Pupils should see the electronics of their robot but not touch them. Design the cover.

Datum: the middle of the tray's upper face, x across, y to the rear. The tray's lip is 103.6 x 71.6 mm outside. At the middle of its front and back edges is a sloped barb, 12 mm wide, with its tip at y = ±38.8 and its underside at z = -2.

The board's top is at z = 5.1, and socket mouths lie at y = ±35.5. In front are four modular sockets at x = -26, -13.5, -1 and 11.5, 14.7 mm tall, USB-B at x = 26 and a slide switch at x = -41. Behind are a supply socket at x = -42, a four-pole terminal at x = -25.5 and four motor ports from x = -8.5 at 15.7 mm pitch. A button stands at (43, -27) and a lamp at (-42, -25). Further leads leave on the -x side. The motor drivers give off heat. No tools to open it; 10,000 a year.

Seeing in without reaching in means a clear shell, and it has to snap on and off for years. Polycarbonate bends without cracking where acrylic would break. I mould it 108 x 76 x 27 mm with 2 mm walls in a polished tool.

The modular sockets reach z = 19.8, so the roof's inside at 25 mm clears them. Both front corners step down to 13 mm, which brings the button and lamp close to the surface.

Each connector at the front and back has its own window, sized to let its plug in. Two slides, front and back, form the windows and the catches. The notch for the side leads is open to the rim, so the cover goes on over leads already plugged in.

The catches are 26 mm wide and hook 0.6 mm under the barbs. They hang only 4.5 mm down, too short to bend much themselves, so the long wall above bows to let them pass.

Slots and holes in the roof let the heat out. They are drawn upward and need no slide.

The part in FreeCAD (millimetres):

```python
"""Controller cover."""

import math
import FreeCAD as App
import Part
from FreeCAD import Vector

GRID = 8
DRAFT = 1
BOARD_T = 1.6
COVER_W, COVER_D, COVER_H, COVER_WALL, COVER_CORNER, COVER_SHOULDER = 108, 76, 27, 2, 8, 14
COVER_EDGE, COVER_STEP_EDGE, COVER_FILLET = 3.5, 1.5, 1
COVER_STEP_X, COVER_STEP_Y, COVER_STEP_H = 35, -20, 13
REAR_STEP_X, REAR_STEP_Y, REAR_STEP_H = -36.5, 26, 19.5  # over the supply socket
LEAD_WAY_Y, LEAD_WAY_W, LEAD_WAY_H = 0, 14, 9.5  # the pin ports' leads leave by this notch
CATCH_W = 26
CATCH_DROP = 4.5
BARB_W = 12
TRAY_WALL = 2
BOARD_LIFT = 3.5
MOUTH_Y = 35.5
RJ_H = 14.7
RJ_XS = [-26 + 12.5 * k for k in range(4)]
USB_X = 26
USB_W = 12
USB_H = 10.9
SWITCH_X = -41
BUTTON_X, BUTTON_Y = 43, -27
POWER_LAMP_X, POWER_LAMP_Y = -42, -25
DC_X = -42
DC_W = 9
DC_H = 11
TERMINAL_X = -25.5
TERMINAL_W = 16.6
TERMINAL_PLUG_H = 11.1
PORT_XS = [-8.5 + 15.7 * k for k in range(4)]
PORT_WINDOW = 14.4  # passes the 13.8 mm flange of a JST PHR-6 plug
PH_H = 4.8


def tan(degrees):
    return math.tan(math.radians(degrees))


def rectangle(x0, x1, y0, y1, z, corner=0.0):
    """A level rectangular wire, with round corners if a radius is given."""
    if not corner:
        points = [Vector(x0, y0, z), Vector(x1, y0, z), Vector(x1, y1, z), Vector(x0, y1, z)]
        return Part.makePolygon(points + points[:1])
    centres = [(x1 - corner, y0 + corner, 270), (x1 - corner, y1 - corner, 0), (x0 + corner, y1 - corner, 90), (x0 + corner, y0 + corner, 180)]
    arcs = [Part.makeCircle(corner, Vector(x, y, z), Vector(0, 0, 1), start, start + 90) for x, y, start in centres]
    edges = []
    for arc, following in zip(arcs, arcs[1:] + arcs[:1]):
        edges += [arc, Part.makeLine(arc.Vertexes[-1].Point, following.Vertexes[0].Point)]
    return Part.Wire(edges)


def block(x0, x1, y0, y1, z0, z1, draft=0.0, corner=0.0):
    """A block from z0 to z1 that narrows toward z1 by the draft angle."""
    lean = abs(z1 - z0) * tan(draft)
    x0, x1 = sorted((x0, x1))
    y0, y1 = sorted((y0, y1))
    wires = []
    for z, less in ((z0, 0), (z1, lean)):
        wires.append(rectangle(x0 + less, x1 - less, y0 + less, y1 - less, z, corner - less if corner else 0))
    return Part.makeLoft(wires, True, True)


def brick(x0, x1, y0, y1, z0, z1):
    return Part.makeBox(abs(x1 - x0), abs(y1 - y0), abs(z1 - z0), Vector(min(x0, x1), min(y0, y1), min(z0, z1)))


def bar(corners, half):
    """An outline in the YZ plane, drawn out to both sides."""
    points = [Vector(-half, y, z) for y, z in corners]
    return Part.Face(Part.makePolygon(points + points[:1])).extrude(Vector(2 * half, 0, 0))


def cover_steps(inset):
    """What the three low corners take off the cover, so much inside its skin."""
    corners = [(side * (COVER_STEP_X - inset), side * COVER_W, -COVER_D, COVER_STEP_Y + inset, COVER_STEP_H - inset) for side in (-1, 1)]
    corners.append((-COVER_W, REAR_STEP_X + inset, REAR_STEP_Y - inset, COVER_D, REAR_STEP_H - inset))
    steps = []
    for corner in corners:
        step = block(*corner, 2 * COVER_H, -3)
        steps.append(step.makeFillet(COVER_FILLET + inset, step.Edges))
    return Part.Compound(steps)


def on_skin(edge, shape):
    """Whether the middle of the edge lies on the shape's surface."""
    middle = Part.Vertex(edge.valueAt((edge.FirstParameter + edge.LastParameter) / 2))
    return any(middle.distToShape(shell)[0] < 0.001 for shell in shape.Shells)


def cover_body(inset):
    """The cover's form, so much inside its skin: round shoulders, sloping front and back, and three low corners."""
    w, d, h = COVER_W / 2 - inset, COVER_D / 2 - inset, COVER_H - inset
    body = block(-w, w, -d, d, 0, COVER_H, DRAFT, COVER_CORNER - inset)
    shoulders = rectangle(-w - 0.2, w + 0.2, h - 3 * COVER_H, h, COVER_D, COVER_SHOULDER - inset)
    shoulders = shoulders.rotated(Vector(0, 0, 0), Vector(1, 0, 0), 90)
    body = body.common(Part.Face(shoulders).extrude(Vector(0, 2 * COVER_D, 0)))
    ease = inset / 4
    body = body.common(bar([(-d, -1), (d, -1), (d, h - 8 + ease), (d - 20 + ease, h), (10 - d - ease, h), (-d, h - 4 + ease)], COVER_W))
    body = body.makeFillet(COVER_EDGE - inset, [e for e in body.Edges if e.BoundBox.ZMin > 1])
    steps = cover_steps(inset)
    stepped = body.cut(steps)
    # the edges where the steps break through the skin
    edges = [e for e in stepped.Edges if on_skin(e, steps) and on_skin(e, body)]
    return stepped.makeFillet(COVER_FILLET if inset else COVER_STEP_EDGE, edges)


def cover_vents():
    """Openings that are drawn from above."""
    top = BOARD_LIFT + BOARD_T + RJ_H
    vents = []
    for side in (-1, 1):
        for k in range(9):
            y = COVER_STEP_Y + 6 + 4.4 * k
            vents.append(block(side * 42, side * 49.5, y - 0.7, y + 0.7, 15, COVER_H + 1, -DRAFT))
    for k in range(8):
        vent = block(-0.9, 0.9, -6.5, 6.5, 19, COVER_H + 1, -DRAFT)
        place = App.Placement(Vector(-29.5 + 8.4 * k, 25, 0), App.Rotation(Vector(0, 0, 1), -25))
        vents.append(vent.transformed(place.toMatrix()))
    for i in range(4):
        for j in range(2):
            vents.append(Part.makeCylinder(2.4, COVER_H, Vector((i - 1.5) * GRID, -3 + (j - 0.5) * GRID, top)))
    for x, y in ((BUTTON_X, BUTTON_Y), (POWER_LAMP_X, POWER_LAMP_Y)):
        vents.append(Part.makeCylinder(2.3, 4, Vector(x, y, COVER_STEP_H - 3)))
    for x in RJ_XS:
        vents.append(block(x - 5, x + 5, -COVER_D, -25, top - 1, COVER_H + 1, -DRAFT))
    return vents


def cover_windows(side):
    """Openings in the front (-1) or back (1) wall."""
    floor = BOARD_LIFT + BOARD_T
    if side < 0:
        spans = [(x, 10, 0.8, RJ_H) for x in RJ_XS] + [(USB_X, USB_W + 0.4, 0, USB_H + 0.4), (SWITCH_X, 9, -floor, 4.6)]
    else:
        spans = [(DC_X, DC_W + 0.6, 1, DC_H + 0.6), (TERMINAL_X, TERMINAL_W + 0.2, 0, TERMINAL_PLUG_H + 0.8)] + [(x, PORT_WINDOW, 0, PH_H + 0.6) for x in PORT_XS]
    windows = []
    for x, width, low, high in spans:
        windows.append(brick(x - width / 2, x + width / 2, side * (MOUTH_Y - 1), side * COVER_D, floor + low, floor + high))
    windows.append(brick(-BARB_W / 2 - 0.2, BARB_W / 2 + 0.2, side * (COVER_D / 2 - 1), side * COVER_D, -TRAY_WALL - 0.1, 0))
    return windows


def lead_way():
    """Open to the rim, so that the cover goes on over the leads."""
    return block(-COVER_W / 2 - 3, 3 - COVER_W / 2, LEAD_WAY_Y - LEAD_WAY_W / 2, LEAD_WAY_Y + LEAD_WAY_W / 2, 0, LEAD_WAY_H, 3)


d = COVER_D / 2
cover = cover_body(0).cut(cover_body(COVER_WALL))
cover = cover.cut(block(-30, 30, -21, 14, COVER_H - 0.5, COVER_H + 1, 0, 6))  # sunk panel
for side in (-1, 1):  # catches
    catch = [(d - 1, 0), (d - 1, 3.6), (d, 3.6), (d + 1.8, 1.8), (d + 1.8, -CATCH_DROP), (d + 0.9, -CATCH_DROP), (d + 0.25, 1 - CATCH_DROP), (d + 0.2, 0)]
    cover = cover.fuse(bar([(side * y, z) for y, z in catch], CATCH_W / 2))
    cover = cover.cut(cover_windows(side))
cover = cover.cut(cover_vents())
cover = cover.cut(lead_way())

result = cover.removeSplitter()
Part.show(result)
```
